A mulcher's cutting head meets posts and saplings head-on, and something must touch them before its hood and rubber curtain do. The head has two steel end plates, 766 mm apart over their outer faces. From the rotor's axis, forward and up, each plate's lower edge runs from (-55, -168) to (260, -102), and its front edge from (293, -66) to (349, 82). The curtain's bolt heads reach 355 mm forward. On the right, a belt guard covers the plate's outside down to 84 mm below the axis and up to 94 mm ahead of it. On dry turf the tracks can push with about 2.7 kN. 200 a year are wanted, for outdoor work.

A single tube bent round the front gives a smooth bar with no joints to catch on stems. I use 30 × 2.5 mm S235 tube. All four bends have the same 55 mm radius, so one bending die makes the part.

Each side runs along the outside of its end plate, with its axis just inside the lower and front edges, where it is welded and stiffens them. It passes below the belt guard. The front bar lies 376 mm ahead of the rotor's axis and 155 mm above it, so its face leads the curtain's bolt heads by 36 mm.

A push of 2.7 kN at mid-span, with ends held firmly, gives 2,700 × 0.796 / 8 = 269 Nm, or 196 MPa on a modulus of 1,372 mm³. The corners give somewhat, so the true stress is higher, and a hard knock at speed may bend the bar.

CAD program (OpenSCAD, mm):

```openscad
// Front hoop, in the machine's axes: x forward, y to the left from the middle, z up. The rotor's axis lies at x = 1255, z = 190.

$fn = 96;

PLATE_Y = 378;
PLATE_T = 5;
HOOP_D = 30;
HOOP_WALL = 2.5;
HOOP_R = 55;
FRONT_HOOP = [[1222, 36], [1521, 98], [1631, 345]];
HOOP_Y = PLATE_Y + PLATE_T + HOOP_D / 2;

// A path from the right side round to the left, given its left half.
function mirrored(half) = concat(
    [for (p = half) [p[0], -p[1], p[2]]],
    [for (i = [len(half) - 1 : -1 : 0]) half[i]]
);

FRONT_HOOP_PATH = mirrored([for (p = FRONT_HOOP) [p[0], HOOP_Y, p[1]]]);

function unit(v) = v / norm(v);

// Points and directions along the bend at corner p, from direction a to b.
function bend(p, a, b, radius) =
    let (
        angle = acos(a * b),
        setback = radius * tan(angle / 2),
        inward = unit(b - a * (a * b)),
        steps = ceil(angle * $fn / 360)
    )
    [for (i = [0 : steps])
        let (s = angle * i / steps)
        [p + a * (radius * sin(s) - setback) + inward * radius * (1 - cos(s)),
         a * cos(s) + inward * sin(s)]];

// Points and directions along the whole path, its corners rounded.
function stations(path, radius) =
    let (
        last = len(path) - 1,
        dirs = [for (i = [0 : last - 1]) unit(path[i + 1] - path[i])]
    )
    concat(
        [[path[0], dirs[0]]],
        [for (i = [1 : last - 1])
            each bend(path[i], dirs[i - 1], dirs[i], radius)],
        [[path[last], dirs[last - 1]]]
    );

// A side vector for each station, carried along the path without twist.
function sides(st, side, k = 0) =
    k == len(st) ? [] :
    let (
        t = st[k][1],
        t0 = st[max(k - 1, 0)][1],
        u = side - (t0 + t) * (side * t) / (1 + t0 * t)
    )
    concat([u], sides(st, u, k + 1));

function ring(station, u, r) =
    let (v = cross(station[1], u))
    [for (i = [0 : $fn - 1])
        let (a = 360 * i / $fn)
        station[0] + r * (u * cos(a) + v * sin(a))];

module tube(path, d, wall, radius) {
    st = stations(path, radius);
    us = sides(st, [0, 1, 0]);
    n = len(st);

    // Out along the outer skin, back along the bore.
    rings = concat(
        [for (k = [0 : n - 1]) ring(st[k], us[k], d / 2)],
        [for (k = [n - 1 : -1 : 0]) ring(st[k], us[k], d / 2 - wall)]
    );
    count = len(rings);

    polyhedron(
        points = [for (r = rings) each r],
        faces = [for (k = [0 : count - 1], i = [0 : $fn - 1])
            let (k2 = (k + 1) % count, i2 = (i + 1) % $fn)
            [k * $fn + i, k2 * $fn + i, k2 * $fn + i2, k * $fn + i2]],
        convexity = 6
    );
}

tube(FRONT_HOOP_PATH, HOOP_D, HOOP_WALL, HOOP_R);
```
